The base of a welding robot has a service opening on top, through which a fitter reaches the screws that set a drive belt. We need a lid for it, 500 a year. Take the centre of the screw pattern as datum: four M4 threads sit at the corners of a 46 x 146 mm rectangle, in a flat milled pad of about 64 x 164 mm. The opening is 46 x 128 mm, with its centre 1 mm toward the robot's turning axis. Part of the robot sweeps close over the pad, so the lid must lie low: on the side toward the turning axis a flat underside passes 2 mm above the pad and reaches in to 28 mm from the datum, and from there it slopes upward. It carries no load beyond knocks and a leaning hand, must keep out anything thicker than 1 mm, and comes off whenever the belt is set.

A flat sheet can do all of this, so the lid is laser-cut from mild steel, tumbled and zinc-plated. It needs no tooling and no bend. At 2 mm thick it would leave no gap under the part that sweeps over it: the two would rub along the edge toward the turning axis, on a strip almost 2 mm wide. The sheet is therefore 1 mm thick, which leaves 1 mm of air. A palm that leans with 300 N on 80 mm of the lid's length, across the 46 mm opening, then bends it to 300 x 46 / 8 / (80 x 1² / 6) = 129 MPa, and the steel yields at 235 MPa.

The outline is 60 x 160 mm with 6 mm corners, which stays inside the pad. It overlaps the opening by 6 mm on the side toward the turning axis, 8 mm on the other side and 16 mm at each end, so it closes flat metal to flat metal.

Four 4.5 mm holes match the M4 threads. Each lies 7 mm from both nearest edges, which leaves 4.75 mm of metal beside it. The screws are outside the ends of the opening, so the long sides stay free for a full-width opening.

The model, in CadQuery:

```python
"""Top lid."""

import cadquery as cq

CLEAR = {3: 3.4, 4: 4.5, 5: 5.5, 6: 6.6, 8: 9, 10: 11}

TOP_LID_SIZE = (60, 160)
thickness = 1  # thin, as a part of the robot sweeps 2 mm above the pad

result = (
    cq.Workplane("XY")
    .box(*TOP_LID_SIZE, thickness, centered=(True, True, False))
    .edges("|Z")
    .fillet(6)
    .faces(">Z")
    .workplane(origin=(0, 0, thickness))
    .rarray(46, 146, 2, 2)
    .hole(CLEAR[4])
)
```
